Two of the robot's limit switches hang beside an upright face. Design one holder that serves both.

The switch is a 6.5 mm plain barrel, 30 mm long, about 11 g with its plug, looking straight down. Its axis must stand 11 mm from the mounting face. In that face are two M3 threads on a level line, 10 and 17 mm to one side of the axis. The target passes 17.3 mm below that line at one place and 18.5 mm at the other, and the gap must be set to 0.8 mm by sliding the barrel. A 9 mm nut sits on the barrel's upper end. Keep within 12 mm of the axis on the side away from the threads. In front, opposite the mounting face, a moving bracket passes 9 mm from the axis at one place. Accelerations reach 3 m/s². Two a robot makes 200 a year.

Sliding adjustment on a smooth barrel suggests a slit collar. It is 9 mm wide and 7 mm high, with a reamed 6.5 mm hole and a 0.8 mm slit. An M2 screw, 6 mm from the axis, draws it shut; half its hole is clear and half is threaded, so there is no nut to lose. The collar's wall is 1.25 mm beside the barrel, thin enough to close. It reaches 9.5 mm from the axis. In front, the screw's 2 mm head ends 6.5 mm from the axis, 2.5 mm short of the passing bracket.

A neck behind the collar leads to a 3 mm foot, 14 mm high, that lies on the mounting face. Its two M3 holes are 10.5 mm above the collar's underside. The barrel therefore stands out 6 mm below the collar at one place and 7.2 mm at the other, and the same part serves both.

All of it is milled from 6061-T6. The inner corners at the neck have a 2.5 mm radius, which suits a 5 mm cutter.

The part in FreeCAD (millimetres):

```python
"""Side switch holder. A thin foot that stands upright, on a neck behind the collar.

The origin is on the barrel's axis at the collar's underside; the mounting face is at y = 11, and the line of threads at z = 10.5.
"""

import math
import FreeCAD as App
import Part
from FreeCAD import Vector

SWITCH_D = 6.5
COLLAR_W = 9
COLLAR_H = 7
COLLAR_R = 2.5
SLIT_W = 0.8
PINCH_AT = 6
HOLDER_TAIL = 4
SIDE_HOLDER_OFF, SIDE_HOLDER_T, SIDE_HOLDER_H, SIDE_HOLDER_NOSE, SIDE_HOLDER_NECK, SIDE_HOLDER_SCREWS = 11, 3, 14, 9.5, -2, (10, 17)
YM = Vector(0, -1, 0)
ZP = Vector(0, 0, 1)
CLEARANCE = {2: 2.4, 3: 3.4, 4: 4.5, 5: 5.5}
LEAD_IN = 0.4


def drilling(way, spot, d, depth):
    """A cylinder that goes into the part from a spot on its face; way: out of the face."""
    return Part.makeCylinder(d / 2, depth, spot, way * -1)


SIDE_SCREWS_Z = (COLLAR_H + SIDE_HOLDER_H) / 2


def holder_holes(way, screws, t, pinch_way, pinch):
    """The fixing screws' holes come first, and the pinch screw's last."""
    radius = SWITCH_D / 2
    return [*[drilling(way, spot, CLEARANCE[3], t) for spot in screws],
            drilling(ZP, Vector(0, 0, COLLAR_H), SWITCH_D, COLLAR_H),
            Part.makeCone(radius, radius + LEAD_IN, LEAD_IN, Vector(0, 0, COLLAR_H - LEAD_IN)),
            drilling(pinch_way, pinch, CLEARANCE[2], COLLAR_W / 2),
            drilling(pinch_way, pinch, 2, COLLAR_W)]


half = COLLAR_W / 2
foot_end = SIDE_HOLDER_SCREWS[1] + HOLDER_TAIL
foot_front = SIDE_HOLDER_OFF - SIDE_HOLDER_T
SIDE_HOLDER_HOLES = holder_holes(YM, [Vector(x, foot_front, SIDE_SCREWS_Z) for x in SIDE_HOLDER_SCREWS], SIDE_HOLDER_T,
                                 YM, Vector(-PINCH_AT, -half, COLLAR_H / 2))

# Collar, neck and foot in one outline, with the two inner corners rounded
bend = COLLAR_R * math.sqrt(0.5)
foot_arc = Part.Arc(Vector(half, foot_front - COLLAR_R, 0),
                    Vector(half + COLLAR_R - bend, foot_front - COLLAR_R + bend, 0),
                    Vector(half + COLLAR_R, foot_front, 0))
neck_arc = Part.Arc(Vector(SIDE_HOLDER_NECK, half + COLLAR_R, 0),
                    Vector(SIDE_HOLDER_NECK - COLLAR_R + bend, half + COLLAR_R - bend, 0),
                    Vector(SIDE_HOLDER_NECK - COLLAR_R, half, 0))
back = Part.makePolygon([
    Vector(half + COLLAR_R, foot_front, 0),
    Vector(foot_end, foot_front, 0),
    Vector(foot_end, SIDE_HOLDER_OFF, 0),
    Vector(SIDE_HOLDER_NECK, SIDE_HOLDER_OFF, 0),
    Vector(SIDE_HOLDER_NECK, half + COLLAR_R, 0),
])
front = Part.makePolygon([
    Vector(SIDE_HOLDER_NECK - COLLAR_R, half, 0),
    Vector(-SIDE_HOLDER_NOSE, half, 0),
    Vector(-SIDE_HOLDER_NOSE, -half, 0),
    Vector(half, -half, 0),
    Vector(half, foot_front - COLLAR_R, 0),
])
plan = Part.Wire([foot_arc.toShape(), *back.Edges, neck_arc.toShape(), *front.Edges])
holder = Part.Face(plan).extrude(Vector(0, 0, COLLAR_H))

foot = Part.makeBox(foot_end - SIDE_HOLDER_NECK, SIDE_HOLDER_T, SIDE_HOLDER_H, Vector(SIDE_HOLDER_NECK, foot_front, 0))
holder = holder.fuse(foot).removeSplitter()

for hole in SIDE_HOLDER_HOLES:
    holder = holder.cut(hole)
slit = Part.makeBox(SIDE_HOLDER_NOSE, SLIT_W, COLLAR_H, Vector(-SIDE_HOLDER_NOSE, -SLIT_W / 2, 0))
holder = holder.cut(slit)

result = holder.removeSplitter()
Part.show(result)
```
